- Removable flange that carries the high-voltage insulator of an ion pump, so that a cracked one can be changed without cutting.
- Datum: the sealing face, with distances measured outward.
- Seals to a DN 16 CF port to ISO 3669: 34 mm across, knife edge 18.3 mm, six M4 screws on 27 mm with 7 mm heads. Copper gasket 21.25 x 16 x 2 mm; the faces close to 0.3 mm apart. Tracer gas needs a path to its rim.
- The insulator's Kovar cup, 17 mm outside with a 0.5 mm wall, starts at 9.5 mm and runs outward. Its joint must be vacuum tight.
- A 6 mm pin at 7 kV passes along the axis, with at least 4 mm to earth.
- An earthed guard of 34.5 mm bore surrounds the flange. Three M2.5 screws in it bear on the rim at 3.75 mm, midway between bolts, and must hold it against being pulled off.
- 250 °C bake. Make 400 yearly; the lathe has no face-grooving tool.

Two joints set the shape: a bolted copper seal on one side and a weld to a very thin cup on the other. The flange is 304L, turned and drilled. The knife's outer flank slopes at 20° and meets the recess wall in a 70° corner, open toward the face, so a boring bar with a 35° insert of 0.4 mm nose radius turns it without a face-grooving tool. It must not be milled, as that leaves marks across the knife for gas to leak along.

A 0.5 mm cup welded straight into a 7.5 mm thick flange would lose its heat to the thicker metal. The back therefore carries a lip 3 mm high and 18.2 mm across. A 17.1 mm socket, 1 mm deep, thins its end to 0.55 mm, close to the cup's wall. The lip clears the screw heads by 0.9 mm.

The 16 mm bore leaves 5 mm round the live pin.

The guard's screws enter a rim groove 3 mm wide and 0.5 mm deep, whose sides stop the guard sliding off.

The leak-check grooves are 0.8 mm deep and cross the knife, whose tip lies at 0.65 mm. They take 0.15 mm off it in two places, out of a 0.2 mm bite, and must be stopped at the recess wall.

The part in CadQuery (millimetres):

```python
"""Feedthrough flange. The sealing face is on z = 0, and outward is -z."""

import cadquery as cq
from math import radians, tan


class CF16:
    d, t, circle, hole = 34, 7.5, 27, 4.4
    recess, knife = 21.4, 18.3
    root = 0.4  # radius at the foot of the recess wall


BOLTS, RIM_CHAMFER = 6, 0.4
KNIFE_DEPTH, KNIFE_ANGLE, RECESS_DEPTH = 0.65, 20, 1.2
LEAK_W, LEAK_DEPTH = 1.6, 0.8  # leak-check grooves
KNIFE_SLOPE = tan(radians(KNIFE_ANGLE))
SOCKET_PLAY = 0.1
GROOVE_W, GROOVE_DEPTH = 3, 0.5
CUP_WALL = 0.5
CUP_BORE = 16
LIP_D, LIP_L, LIP_SOCKET = 18.2, 3, 1
CUP_D = CUP_BORE + 2 * CUP_WALL
FEEDTHROUGH_FLANGE = CF16, CUP_BORE, CUP_D + SOCKET_PLAY, LIP_SOCKET, CF16.hole, LIP_L


def knife_edge(cf):
    """(r, z) at the foot of the recess wall, the knife's tip and its inner foot."""
    wall, tip = cf.recess / 2, cf.knife / 2
    return [(wall, -KNIFE_DEPTH - (wall - tip) * KNIFE_SLOPE), (tip, -KNIFE_DEPTH),
            (tip - (RECESS_DEPTH - KNIFE_DEPTH) * KNIFE_SLOPE, -RECESS_DEPTH)]


def flange(cf, bore, socket, socket_depth, hole, lip=0):
    """A knife-edge flange, its face on z = 0 and a tube socket in its back."""
    body = cq.Workplane("XY").circle(cf.d / 2).extrude(-cf.t).edges("%CIRCLE").chamfer(RIM_CHAMFER)
    if lip:
        body = body.union(cq.Workplane("XY").circle(LIP_D / 2).extrude(-cf.t - lip))

    profile = (
        cq.Sketch()
        .polygon([(0, 0), (cf.recess / 2, 0), *knife_edge(cf), (0, -RECESS_DEPTH), (0, 0)])
        .vertices("<Y")
        .fillet(cf.root)
        .reset()
    )
    recess = cq.Workplane("XZ").placeSketch(profile).revolve(360, (0, 0, 0), (0, 1, 0))
    tube = cq.Workplane("XY").circle(bore / 2).extrude(-cf.t - lip)
    tube_socket = (
        cq.Workplane("XY", origin=(0, 0, -cf.t - lip)).circle(socket / 2).extrude(socket_depth)
    )
    bolts = (
        cq.Workplane("XY")
        .polarArray(cf.circle / 2, 180 / BOLTS, 360, BOLTS)
        .circle(hole / 2)
        .extrude(-cf.t)
    )
    leak = cq.Workplane("XY").rect(cf.d, LEAK_W).extrude(-LEAK_DEPTH)
    return body.cut(recess).cut(tube).cut(tube_socket).cut(bolts).cut(leak)


groove = (
    cq.Workplane("XZ")
    .moveTo(CF16.d / 2, -CF16.t / 2)
    .rect(2 * GROOVE_DEPTH, GROOVE_W)
    .revolve(360, (0, 0, 0), (0, 1, 0))
)

result = flange(*FEEDTHROUGH_FLANGE).cut(groove)
```
